The battery of a racing quadcopter is plugged in from behind, by hand and often in a hurry. This part holds the aircraft's XT60 plug down on a flat deck. Datum: deck's upper face, on the centre line.

- Plug body: 15.8 mm wide, 8.3 mm high, 16 mm long, lying on the deck. Both corners on one side are cut off by 2.7 mm.
- The plug is bonded in with epoxy.
- Two 2.2 x 9.5 mm tapping screws come up through the 2 mm deck, 10.2 mm either side of the centre line.
- Pushing the battery in loads the plug with 40 N along its length.
- Solder cups at the front and the opening at the back stay free.
- 3,000 a year, from a mould without slides.

A bridge over the plug leaves both its ends free and needs only two screws. I mould it in glass-filled nylon, which holds tapping screws well.

The opening is 8.3 mm high, so the bridge holds the plug down on the deck, and it follows the cut corner at the top. At the feet there is 0.2 mm each side for epoxy. About 120 mm² of bond takes the 40 N at 0.33 MPa.

To avoid a slide, the core forms the opening from below and meets the cavity along the front and back faces. These lean 3 degrees so that the steel shuts cleanly, and the bridge is 5 mm thick at its feet and 4 mm at the top.

It is 25 mm wide and 10 mm high. The pilot holes are 1.75 mm across and 8.2 mm deep, for 7.5 mm of screw, with a short lead-in.

The model, in build123d:

```python
"""Plug holder. A bridge over the XT60's body, which it holds down on the deck."""

import math
from build123d import *

M2_HOLE = 2.2
DRAFT = 1
PLUG_W = 15.8
PLUG_H = 8.3
PLUG_CHAMFER = 2.7
HOLDER_W = 25
HOLDER_H = 10
HOLDER_T = 4.5
HOLDER_LEAN = 3  # draft of its front and back, where the mould's halves shut across the opening
HOLDER_BOND = 0.1  # epoxy round the plug's body: 120 mm2 for the 40 N of plugging
HOLDER_SCREW_X, HOLDER_PILOT, HOLDER_PILOT_DEPTH = 10.2, 1.75, 8.2
UP = (Align.CENTER, Align.CENTER, Align.MIN)


def both(*points):
    """Points of the left side with their twins on the right."""
    return [(side * x, y) for x, y in points for side in (1, -1)]


def rounded(points, radius):
    """A face with straight edges and rounded corners."""
    area = sum(a[0] * b[1] - b[0] * a[1] for a, b in zip(points, points[1:] + points[:1]))
    face = Face(Wire.make_polygon(points if area > 0 else points[::-1]))
    return face.fillet_2d(radius, face.vertices()) if radius else face


def slope(degrees):
    return math.tan(math.radians(degrees))


def holder_outside():
    with BuildPart() as block:
        for z in (0, HOLDER_H):  # its width and thickness hold at half its height
            with BuildSketch(Plane.XY.offset(z)):
                RectangleRounded(HOLDER_W + (HOLDER_H - 2 * z) * slope(DRAFT), HOLDER_T + (HOLDER_H - 2 * z) * slope(HOLDER_LEAN), 0.8)
        loft(ruled=True)
    return block.part


foot = PLUG_W / 2 + HOLDER_BOND + 0.1
side = foot - PLUG_H * slope(DRAFT)
with BuildPart() as holder:
    add(holder_outside())
    chamfer(holder.edges().group_by(Axis.Z)[-1], 0.3)
    with BuildSketch(Plane.XZ):
        add(rounded([(-foot, 0), (foot, 0), (foot - (PLUG_H - PLUG_CHAMFER) * slope(DRAFT), PLUG_H - PLUG_CHAMFER), (foot - PLUG_CHAMFER - HOLDER_BOND, PLUG_H), (-side, PLUG_H)], 0))
    extrude(amount=HOLDER_T, both=True, mode=Mode.SUBTRACT)
    with Locations(*both((HOLDER_SCREW_X, 0))):
        Cylinder(HOLDER_PILOT / 2, HOLDER_PILOT_DEPTH, align=UP, mode=Mode.SUBTRACT)
        Cone(M2_HOLE / 2 + 0.1, HOLDER_PILOT / 2, 0.5, align=UP, mode=Mode.SUBTRACT)  # lead-in

result = holder.part
```
